Design the lever that turns a drone's control surface. Take the hinge axis as datum.

- The surface is a hollow nylon body, solid for 20 mm at its inner end, where the lever sits, with a nose radius of 8.3 mm. It tapers to 1.2 mm half-thickness 40 mm behind the axis, where its middle is 1.3 mm higher. It is cut away to 6 mm behind the axis at the lever, and may have a slot beyond that.
- The hinge is a fixed 2 mm wire. A plain bearing for a 3.5 mm hole, 3.54 mm in outside diameter before it is pressed in and 3 mm long, runs on it.
- Brackets on both sides leave a gap of 3.6 mm. The lever also locates the surface along the wing.
- The control rod acts 12 mm above the axis, with up to 276 N and 3 N m. Its ball, 5 mm wide, is held against the lever's side by an M3 screw from one side.
- Travel is 25° each way.
- 200 a year.

The gap of 3.6 mm fixes most of this: a 3 mm plate leaves 0.3 mm a side, which locates the surface without rubbing. It is laser-cut from 7075-T6, because the M3 screw has only those 3 mm to grip.

A tapered tongue, from 6 to 26 mm behind the axis, goes into the slot and is bonded. It shrinks from 9.6 to 3.6 mm high, to stay inside the surface's taper, and its end sits slightly high, as the surface does. At its root 3 N m gives 3,000 / (3 x 9.6² / 6) = 65 MPa. The rod pulls 4 mm to one side of the plate's middle, which also bends the tongue sideways: 276 x 4 / (9.6 x 3² / 6) = 77 MPa. Together they make 142 MPa at a corner, under a third of the alloy's yield strength. Torque passes by the tongue's shape as well as by glue.

Round the axis the plate has a 4.8 mm radius, with a 3.5 mm hole into which the bearing is pressed, with 0.04 mm of grip. The laser does not hold a bore that closely, so this hole is cut small and reamed. The arm rises to a 3.6 mm radius eye at 12 mm, drilled for the M3 thread.

CAD program (build123d, mm):

```python
"""Horn: the lever, keyed into the control surface by its tongue. It has a hole for the hinge's bearing and one for the M3 thread, drawn plain at 3 mm.
Drawn lying flat: the hinge axis is z, x runs forward and y up."""

from build123d import *

CRANK = 12
HORN_T = 3
HINGE_BUSH = 3.5
TONGUE, HORN_EAR = [(-6, 4.8), (-26, 2.6), (-26, -1), (-6, -4.8)], 3.6

with BuildPart() as horn:
    with BuildSketch():
        Polygon(*TONGUE, (0, TONGUE[-1][1]), (-TONGUE[-1][1], 0), (HORN_EAR, CRANK), (-HORN_EAR, CRANK), align=None)
        Circle(-TONGUE[-1][1])
        with Locations((0, CRANK)):
            Circle(HORN_EAR)
            Circle(1.5, mode=Mode.SUBTRACT)
        Circle(HINGE_BUSH / 2, mode=Mode.SUBTRACT)
    extrude(amount=HORN_T)

result = horn.part
```
